- Connects a motor-carrying bar to the tip of a drone's arm.
- Datum: the point where the bar's centre line crosses the axis of the arm's M12 bolt.
- The bar is a tube, 80 mm high and 20 mm wide outside, 77 x 17 mm inside. It ends 53 mm from the datum.
- The bolt's axis makes 41 degrees with the bar in plan and tilts 1 degree out of the bar's plane.
- On the arm's side, a shim of 34 mm diameter bears 17 mm from the datum.
- On the other side, the bolt's head sits on a 24 mm washer and is tightened along the bolt's axis.
- The bolt must be able to shift 1 mm sideways, to absorb errors in the frame.
- Load: 290 N vertical at the datum, with vibration. Outdoors.
- 60 a year.

The bar arrives at a skew angle, so the end that meets the bolt is a ball of 24 mm radius, cut flat square to the bolt. The flat lies 17 mm from the centre, and a 32 mm cup on the other side seats the washer 3 mm past it. That leaves 20 mm of solid metal under the bolt. A 14 mm hole gives the M12 bolt its 1 mm of float.

Between ball and bar, a wedge tapers from the tube's full 80 mm height to the ball, so load spreads into both edges of the bar. A tongue enters the tube by 60 mm, with 0.2 mm per side for adhesive. Its window saves mass and still leaves about 6,200 mm² of bond on the two broad faces. Round reliefs let the tube seat on the shoulder.

It is milled from 6061-T6 block on both sides, then cupped and faced along the bolt's axis.

CAD program (CadQuery, mm):

```python
"""Left tip fitting."""

from math import acos, atan2, cos, degrees, hypot, radians, sin
import cadquery as cq

ROTORS = 6
HALF_BAY = 180 / ROTORS
MOTOR_R = 1450  # centre to a motor
AXLE_S, AXLE_Z = 1760, 1020  # cross axle in an arm's tip
BALL_W = 145  # arm's middle to the ball of a tip fitting
LEAN = 2  # the rotor axes lean outward
TIP_HOLE = 14
BAR_H = 80
BAR_T = 20
BAR_WALL = 1.5
BALL_R, BALL_FLAT, BALL_CUP, BALL_SEAT = 24, 17, 32, 3
TIP_WEDGE = 53
TONGUE_L, TONGUE_GAP, TONGUE_RELIEF, TONGUE_WINDOW = 60, 0.2, 6.5, (32, 44, 8)
SIDES = (1, -1)


def polar(r, angle, z=0):
    return cq.Vector(r * cos(radians(angle)), r * sin(radians(angle)), z)


def on_arm(s, w, z=0, side=1):
    """A point of the arm on that side of a bay, in the bay's frame; w counts into the bay."""
    return polar(s, side * HALF_BAY, z) + polar(w, side * (HALF_BAY - 90))


BALL = on_arm(AXLE_S, BALL_W, AXLE_Z)
CARRIER = cq.Location((BALL.x, 0, AXLE_Z), (0, 1, 0), LEAN) * cq.Location((MOTOR_R - BALL.x, 0, 0))  # in its bay
BAR_ANGLE = degrees(atan2(BALL.y, BALL.x - MOTOR_R))
BALL_REACH = hypot(BALL.y, BALL.x - MOTOR_R)
TONGUE_H, TONGUE_T = BAR_H - 2 * (BAR_WALL + TONGUE_GAP), BAR_T - 2 * (BAR_WALL + TONGUE_GAP)


def wedge_edges(wedge, rise):
    """The wedge's two corners at the bar, and where its edges touch the ball."""
    corners = [cq.Vector(-wedge, k * BAR_H / 2 - rise, 0) for k in SIDES]
    return corners, [polar(BALL_R, degrees(atan2(c.y, c.x) - k * acos(BALL_R / c.Length))) for c, k in zip(corners, SIDES)]


def fitting_blank(wedge, rise):
    """Tongue, wedge and ball; the ball at the origin, the bar along -x and rise below it in y."""
    corners, touch = wedge_edges(wedge, rise)
    body = (
        cq.Workplane("XY")
        .moveTo(touch[1].x, touch[1].y)
        .threePointArc((BALL_R, 0), (touch[0].x, touch[0].y))
        .lineTo(corners[0].x, corners[0].y)
        .lineTo(corners[1].x, corners[1].y)
        .close()
        .extrude(BAR_T / 2, both=True)
    )
    ball = cq.Workplane("XY").sphere(BALL_R - 0.01)  # its girth is the wedge's straight edge

    width, height, radius = TONGUE_WINDOW
    window = cq.Workplane("XY").box(width, height, BAR_T).edges("|Z").fillet(radius)
    relief = (
        cq.Workplane("XY")
        .pushPoints([(TONGUE_L / 2 - TONGUE_RELIEF, k * TONGUE_H / 2) for k in SIDES])
        .circle(TONGUE_RELIEF - 0.01)  # lets the bar seat on the shoulder
        .extrude(BAR_T / 2, both=True)
    )
    tongue = (
        cq.Workplane("XY")
        .box(TONGUE_L, TONGUE_H, TONGUE_T)
        .edges("|Z and <X")
        .chamfer(3)
        .cut(window)
        .cut(relief)
        .translate((-wedge - TONGUE_L / 2, -rise, 0))
    )
    return body.union(ball).union(tongue)


def tip_place(side):
    return (
        CARRIER
        * cq.Location((0, 0, 0), (0, 0, 1), side * BAR_ANGLE)
        * cq.Location((BALL_REACH, 0, 0), (1, 0, 0), 90)
    )


def tip_axle(side):
    """The arm's cross axle, as a tip fitting sees it, pointing at the screw's head."""
    return (tip_place(side).inverse * cq.Location(on_arm(AXLE_S, BALL_W + 1, AXLE_Z, side))).toTuple()[0]


side = 1

blank, axle = fitting_blank(TIP_WEDGE, 0), cq.Plane(origin=(0, 0, 0), normal=tip_axle(side))
flat = cq.Workplane(axle).workplane(offset=-BALL_FLAT).circle(2 * BALL_R).extrude(-BALL_R)
seat = cq.Workplane(axle).workplane(offset=BALL_SEAT)
cup = seat.circle(BALL_CUP / 2).extrude(TIP_WEDGE)
hole = cq.Workplane(axle).workplane(offset=BALL_SEAT).circle(TIP_HOLE / 2).extrude(-BALL_R)

result = blank.cut(flat).cut(cup).cut(hole)
```
